A double-acting air cylinder needs 5,000 pistons a year. The piston separates two air chambers and steadies the inner end of the rod. Its front face is the datum.

- Bore: 12 mm H8, honed and anodised aluminium, greased.
- Rod: a cone of 30 degrees to the axis, 5.97 mm across at the front face, running into a 3.97 mm spigot.
- Nut: clamps the rear face, at 5.3 mm, with about 2,000 N. Its face is 7.2 mm across.
- Seals: a two-way ring 12 × 8 × 1.4 mm on the bore, and an O-ring 4 × 1 mm against leakage along the spigot.
- Front stop: a ring face, 6.6 to 8.4 mm across, struck with up to 1,400 N.
- A switch magnet sits just behind, so the piston must not draw its field.
- Speed reaches 500 mm/s at up to 1 MPa.

Brass C360 slides well on anodised aluminium and is not magnetic. That lets the piston guide itself without a wear ring.

It is turned 11.95 mm across, for 0.05 mm of play. The seal groove, 1.6 mm wide with an 8 mm floor, divides it into two lands. The front land is 1.4 mm and the rear one 2.3 mm; the longer takes the side load. Chamfers of 0.3 mm at both rims ease it into the bore.

The countersink matches the rod's cone and bears on 15 mm², so clamping presses it at about 130 MPa. Lands, groove, hole and cone are cut in one chucking and run true together.

At the back, a counterbore 5.6 mm across and 1.3 mm deep holds the small O-ring, squeezed by nearly a fifth against the spigot. The nut closes it in and still bears on the metal around it. The front stop's ring face has 21 mm², so a knock gives 66 MPa.

The model, in build123d:

```python
"""Piston. Two guide lands with the seal's groove between them, the rod's cone seat in front and the gasket's counterbore behind. Front face at z = 0."""

from build123d import *

BORE = 12  # H8, honed to Ra 0.2 so that it is Ra 0.4 or finer when anodised
LEAD_IN = 0.3
EDGE_BREAK = 0.1
GLAND_DEPTH, GLAND_W = 0.8, 1.3  # O-ring grooves: squeezed 20%, filled 75%
BEARING_D = 6  # H7
ROD_D = BEARING_D - 0.03
TAIL_M = 4
TAIL_CONE_ANGLE = 30  # to the axis: the cone opens the rod seal's lip as the rod goes in, and then seats the piston on 15 mm2
PISTON_D, PISTON_L, PISTON_LAND = BORE - 0.05, 5.3, 1.4  # the rear land, which takes the side load, is the longer one
PISTON_SEAL_ID = 8
PISTON_GROOVE_W = 1.6
GASKET_GLAND_D = TAIL_M + 2 * GLAND_DEPTH
HANGING = (Align.CENTER, Align.CENTER, Align.MAX)


def rim(part, diameter, z):
    """The circular edges of that diameter at that height."""
    return part.edges().filter_by(GeomType.CIRCLE).filter_by(lambda e: abs(2 * e.radius - diameter) < 1e-3 and abs(e.arc_center.Z - z) < 1e-3)


def annulus(outer, inner, z):
    """The sketch of a ring groove's wall at that height."""
    with BuildSketch(Plane.XY.offset(z)) as wall:
        Circle(outer / 2)
        Circle(inner / 2, mode=Mode.SUBTRACT)
    return wall.sketch


with BuildPart() as piston:
    Cylinder(PISTON_D / 2, PISTON_L, align=HANGING)
    CounterSinkHole(TAIL_M / 2, ROD_D / 2, counter_sink_angle=2 * TAIL_CONE_ANGLE)
    extrude(annulus(BORE, PISTON_SEAL_ID, -PISTON_LAND), amount=-PISTON_GROOVE_W, mode=Mode.SUBTRACT)
    with Locations((0, 0, GLAND_W - PISTON_L)):
        Cylinder(GASKET_GLAND_D / 2, GLAND_W, align=HANGING, mode=Mode.SUBTRACT)
    chamfer(rim(piston, PISTON_D, 0) + rim(piston, PISTON_D, -PISTON_L), LEAD_IN)
    chamfer(rim(piston, GASKET_GLAND_D, -PISTON_L), EDGE_BREAK)

result = piston.part
```
